We need the housing for a small pawl on the outside of a forearm splint; 150 a year. The pawl locks a notched lever that turns about the wrist axis. Datum: the wrist axis, on the splint's flat outer face; "behind" is toward the elbow.

- Lever: edge radius 13 mm, lying 3 to 5 mm off the face.
- Pawl: 1.5 mm blade on the line running straight behind the axis. It turns on a 2 mm pin, 10 mm long, 20.8 mm behind and 4.4 mm up. Its front foot needs a rest 2.2 mm up. From 23.4 mm behind, its underside lies 7 mm up, on the spring, and dips when the nose is lifted.
- Spring: 3 mm outside, standing on the face 25.6 mm behind.
- Room: up to 30 mm behind, 9 mm below and 10 mm above the pawl's line, but only 7.3 mm above it at 13.5 mm behind, where the lever's arm swings back.

At a motor stall the lever pushes the pawl's nose sideways with 190 N, 12.3 mm behind the axis. Sweat and rain reach it.

The sideways push decides the shape. A 1.7 mm slot guides the 1.5 mm blade for nearly 10 mm, from the front face to just behind the pin, and the front face stands 0.5 mm behind the lever, so little of the nose is unsupported. The slot runs on through the block's whole 14.5 mm length, because the blade dips into it there when the nose is lifted. The slot stops at a floor 2.2 mm up, which ties the two cheeks together and is the pawl's rest.

I mill it from 6061-T6. A folded bracket would not give thick cheeks and a floor in one piece. The pin's hole is reamed to 1.98 mm through both cheeks, so the pin presses in.

Two 2.5 mm rivets hold the block, both through the thick upper cheek, 4 mm to either side of the pin. At 8 mm pitch the front one takes 95 + 190 × 8.5 / 8 = 297 N, or 60 MPa in shear. The spring's 3.3 mm pocket goes right through, so the spring stands on the splint. The block is 11 mm wide and 7 mm high.

The model, in CadQuery:

```python
"""Latch block."""

import cadquery as cq

RIVET_D = 2.5
RIVET_PLAY = 0.2
RIVET_PITCH = 8
PRESS = 0.02  # a dowel's hole is reamed under size
BLOCK_FRONT, BLOCK_L, BLOCK_TOP, BLOCK_W, BLOCK_H, BLOCK_CORNER = -13.5, 14.5, 7.3, 11, 7, 1
BLOCK_SLOT_W, BLOCK_FLOOR = 1.7, 2.2  # the floor carries the lower cheek
LATCH_RIVETS = [(-16.8 - k * RIVET_PITCH, 3.9) for k in range(2)]
PAWL_PIN_X = -20.8
PAWL_PIN_H = 4.4
PAWL_PIN_D = 2
SPRING_X, SPRING_POCKET_D = -25.6, 3.3

block_x = BLOCK_FRONT - BLOCK_L / 2

rivet_holes = (
    cq.Workplane("XY")
    .pushPoints(LATCH_RIVETS)
    .circle((RIVET_D + RIVET_PLAY) / 2)
    .extrude(BLOCK_H)
)
spring_pocket = (
    cq.Workplane("XY")
    .center(SPRING_X, 0)
    .circle(SPRING_POCKET_D / 2)
    .extrude(BLOCK_H)
)
slot = (
    cq.Workplane("XY", origin=(block_x, 0, BLOCK_FLOOR))
    .box(BLOCK_L, BLOCK_SLOT_W, BLOCK_H, centered=(True, True, False))
)
pawl_pin = (
    cq.Workplane("XZ", origin=(PAWL_PIN_X, 0, PAWL_PIN_H))
    .circle((PAWL_PIN_D - PRESS) / 2)
    .extrude(BLOCK_W, both=True)
)

result = (
    cq.Workplane("XY", origin=(block_x, BLOCK_TOP - BLOCK_W / 2, 0))
    .rect(BLOCK_L, BLOCK_W)
    .extrude(BLOCK_H)
    .edges("|Z")
    .fillet(BLOCK_CORNER)
    .cut(rivet_holes)
    .cut(spring_pocket)
    .cut(slot)
    .cut(pawl_pin)
)
```
